The upper rotor of a coaxial helicopter is driven through the lower rotor's hollow shaft by this one: 2,120 N m at 609 rpm, with 18 kN of lift at 3 g. Heights are from the bevel pinion's axis.

- Wheel hub: 59.93 mm bore, -143 to +16. Key 18 x 11 x 90 at -65, two M12 screws at -25.
- Outer shaft: 63 mm bore, 21 to 643.
- Bearing 60 x 78 x 10 at 657 to 667, fitted from above.
- Shaft seal 60 x 80 x 8 at 669 to 677. It turns with the lower rotor, so its lip runs on this shaft at 1,218 rpm.
- An 8 mm cross pin at 873 moves 20 mm up and down on a 15 mm rod inside the shaft. The rod's seal is 23 mm across.
- Slides of 59.96 mm bore or more above 807.
- Driver: two 5.5 mm screw points at 1,102.
- Rotor trunnion: 1,335 to 1,395, with six 12 mm splines, and two 25 mm pins at 1,365 for the lift.

Make 3 a year.

A rod has to run inside and another shaft outside, so this is a thick tube: 60 mm outside with a 30.3 mm bore, 1,538 mm long. The wall of nearly 15 mm gives the pins, screws and key something to hold in. I use 42CrMo4, because every cross hole raises the stress. It is deep-drilled and turned from 70 mm bar. A stock tube of 60.3 x 15 mm would leave only 0.15 mm a side to grind, and it can be 0.6 mm off size and bent by more than that.

Torque enters by the key. At 30 mm radius it is 71 kN, on about 72 x 5.6 mm of flank, or 175 MPa. It leaves by six splines, 4 mm deep. The pin holes are 25.1 mm, slightly free, so the pins carry only lift: 9,000 / (25 x 13.8) = 26 MPa each.

The cross pin runs in a slot of 8.2 x 48.2 mm through both walls.

The bearing's seat is ground to 60.002 to 60.015 mm, over 13 mm only. Above it the shaft is 59.9 mm, so the bearing slides down freely. The seal's lip runs there, from 669 to 677, so that band is plunge-ground to Ra 0.2 to 0.8, with no spiral marks to pump the oil out. Keyway, slots and splines are milled first and the seats ground last, since milling can move a long tube.

CAD program (build123d, mm):

```python
"""Inner shaft. Ground tube; the teeter pins, the yaw pin and the wheel hub all engage its wall."""

from build123d import *

PINION_Z = 1425
UPPER_ROTOR_Z = 2745
JOURNAL = 0.015
INNER_TUBE = (60.3, 15)  # outside and wall that set the bore; the stock is thicker
INNER_SHAFT = 60
INNER_BORE = INNER_TUBE[0] - 2 * INNER_TUBE[1]
HEAD_SEAT = INNER_SHAFT + JOURNAL
UPPER_MAST, HEAD_SEAT_FROM, MAST_STEP = 59.9, 655, 668  # above its seat the inner shaft lets the head bearing pass freely
SHAFT_FOOT = -143
HUB_KEY_SIZE = (18, 11, 90)
UNDERSLING = 45
TRUNNION_HALF = 30
SPLINES, SPLINE_WIDTH, SPLINE_DEPTH, SPLINE_LAND, PIN_HOLE = (0, 45, 135, 180, 225, 315), 12, 4, 6, 25.1
HORN_ANGLE = 65
FIXED_SCISSOR = 170
PITCH_PADS = (90, 270)
UPPER_DRIVER_Z = 2527
DOG_SCREWS = (120, 240)
DOG_HOLE = (5.6, 4.5)
YAW_TRAVEL = 20
YAW_PIN = 8
YAW_PIN_Z = 2298
YAW_SLOT = 2 * YAW_TRAVEL + YAW_PIN + 0.2
ON_FLOOR, HANGING = (Align.CENTER, Align.CENTER, Align.MIN), (Align.CENTER, Align.CENTER, Align.MAX)


def facing(point, normal, x_dir=None):
    """A place at point whose z runs along normal."""
    return Plane(point, x_dir=x_dir, z_dir=normal).location


def radial(radius, z, *angles):
    """Places on a cylinder that look outward, with x up."""
    return [Rot(0, 0, angle) * facing((radius, 0, z), (1, 0, 0), (0, 0, 1)) for angle in angles]


def sunk(places, depth):
    return [place * Pos(0, 0, -depth) for place in places]


def disc(diameter, low, high, at=Pos(), mode=Mode.ADD):
    with Locations(at * Pos(0, 0, low)):
        Cylinder(diameter / 2, high - low, align=ON_FLOOR, mode=mode)


def drilled(places, diameter, depth, lead=0):
    """Holes into a face; lead chamfers their mouths."""
    with Locations(*places):
        Cylinder(diameter / 2, depth, align=HANGING, mode=Mode.SUBTRACT)
        if lead:
            Cone(diameter / 2, diameter / 2 + lead, lead, align=HANGING, mode=Mode.SUBTRACT)


def key_seat(place, width, length, depth):
    """A round-ended DIN 6885 keyway along the place's x."""
    with BuildSketch(Plane(place * Pos(0, 0, 1))) as outline:
        SlotOverall(length, width)
    extrude(outline.sketch, -depth - 1, mode=Mode.SUBTRACT)


HUB_SCREWS = radial(43, -25, 90, 270)
HUB_KEY = radial(INNER_SHAFT / 2, -65, 0)[0]


def mast_head(diameter, teeter, top):
    """Splines from the top down to where the trunnion stops on their ends, and the seats of both teeter pins."""
    foot = teeter - TRUNNION_HALF + SPLINE_LAND - SPLINE_WIDTH / 2
    for place in radial(diameter / 2, top, *SPLINES):
        key_seat(place, SPLINE_WIDTH, 2 * (top - foot), SPLINE_DEPTH)
    drilled(radial(diameter / 2, teeter, 90, 270), PIN_HOLE, diameter / 2 - 5)


def dog_holes(diameter, z, azimuth):
    drilled(radial(diameter / 2, z - PINION_Z, *(azimuth + angle for angle in DOG_SCREWS)), *DOG_HOLE)


TOP_TURN = HORN_ANGLE + PITCH_PADS[0]

with BuildPart() as shaft:
    teeter = UPPER_ROTOR_Z + UNDERSLING - PINION_Z
    top = teeter + TRUNNION_HALF
    disc(INNER_SHAFT, SHAFT_FOOT, HEAD_SEAT_FROM)
    disc(HEAD_SEAT, HEAD_SEAT_FROM, MAST_STEP)
    disc(UPPER_MAST, MAST_STEP, top)
    disc(INNER_BORE, SHAFT_FOOT, top, mode=Mode.SUBTRACT)
    key_seat(HUB_KEY, *HUB_KEY_SIZE[::2], 7)
    drilled(sunk(HUB_SCREWS, 12), 12, 20)
    mast_head(UPPER_MAST, teeter, top)
    dog_holes(UPPER_MAST, UPPER_DRIVER_Z, TOP_TURN - FIXED_SCISSOR)
    key_seat(radial(INNER_SHAFT / 2, YAW_PIN_Z - PINION_Z, 0)[0], YAW_PIN + 0.2, YAW_SLOT, INNER_SHAFT)

result = shaft.part
```
